A prosthetic hand is pushed on to four studs that stand on its socket, and latches there. Design the stud; all four are alike. Zero is the socket's top face, up is toward the hand.

- Below zero: an aluminium flange 4.3 mm thick with a reamed 4.0 mm hole, then a steel ring 2.5 mm thick, threaded M3. The stud must clamp the two together.
- Above zero: the hand's base plate, 3 mm thick. Its locating hole is 6.0 mm.
- On the plate slides a latch 1 mm thick. Sprung home, its edge stands 1.75 mm from the stud's axis; it can retreat 1.5 mm. The stud must push it back as the hand goes on, then hold it down with at most 0.2 mm of play.
- Load: 80 N pull and 90 N sideways.
- It is tightened from above.
- 1,200 a year.

Position decides this part, so everything that locates is turned in one set-up: a 3.94 mm pilot for the flange's hole and a 5.94 mm body for the hand's. The step between them sits on the flange, and the M3 end draws the ring up against it.

The top is a cone that narrows to 2.6 mm. Its tip passes inside the latch's edge and then wedges the latch back. The latch springs into a neck of 3.4 mm, which leaves it 0.05 mm.

The head's underside starts at 4.1 mm, 0.1 mm above the latch, and slopes up at 8°. A latch that sits a little high still goes home, and so shallow a slope does not push it out again.

In 42CrMo4 the pull adds little to the stress of tightening: 80 N on the 2.3 mm thread relief is 19 MPa. A 1.5 mm hexagon socket in the tip takes the key.

The part in CadQuery (millimetres):

```python
"""Wrist stud."""

import math
import cadquery as cq

LEAD = 0.3  # lead-in chamfer
SPINDLE_FLANGE = (46, -4.3)
DETENT_RING_T = 2.5
STUD_D = 6
STUD_NECK = 3.4
STUD_PILOT = 4
STUD_PLAY = 0.06
STUD_RAMP = 8
LATCH_T = 1
BASE_T = 3


def turned(profile):
    """Revolves a profile of (diameter, z) about the Z axis."""
    return cq.Workplane("XZ").polyline([(d / 2, z) for d, z in profile]).close().revolve(360, (0, 0), (0, 1))


DETENT_RING_Z = SPINDLE_FLANGE[1] - DETENT_RING_T
STUD_HEAD, STUD_TOP, STUD_KEY, PILOT_END = BASE_T + LATCH_T + 0.1, 7.4, (1.5, 2), SPINDLE_FLANGE[1] + 1  # the key's flats and depth
STUD_RAMP_TOP = STUD_HEAD + (STUD_D - STUD_NECK) / 2 * math.tan(math.radians(STUD_RAMP))
STUD_GROOVES = [(2.3, PILOT_END - 0.9, PILOT_END), (STUD_NECK, STUD_HEAD - 1.3, STUD_HEAD)]  # the thread's relief; the latch's
WRIST_STUD = [(0, DETENT_RING_Z), (2.4, DETENT_RING_Z), (3, DETENT_RING_Z + LEAD), (3, PILOT_END), (STUD_PILOT - 2 * LEAD, PILOT_END), (STUD_PILOT - STUD_PLAY, PILOT_END + LEAD),
              (STUD_PILOT - STUD_PLAY, 0), (STUD_D - STUD_PLAY, 0), (STUD_D - STUD_PLAY, 5), (2.6, STUD_TOP), (0, STUD_TOP)]  # fmt: skip

stud = turned(WRIST_STUD)
for d, start, end in STUD_GROOVES:
    stud = stud.cut(cq.Workplane("XY", origin=(0, 0, start)).circle(STUD_D / 2).circle(d / 2).extrude(end - start))
stud = stud.cut(turned([(STUD_NECK, STUD_HEAD), (STUD_D, STUD_HEAD), (STUD_D, STUD_RAMP_TOP)]))
stud = stud.cut(
    cq.Workplane("XY", origin=(0, 0, STUD_TOP - STUD_KEY[1]))
    .polygon(6, 2 * (STUD_KEY[0] + 0.04) / math.sqrt(3))
    .extrude(STUD_KEY[1])
)

result = stud
```
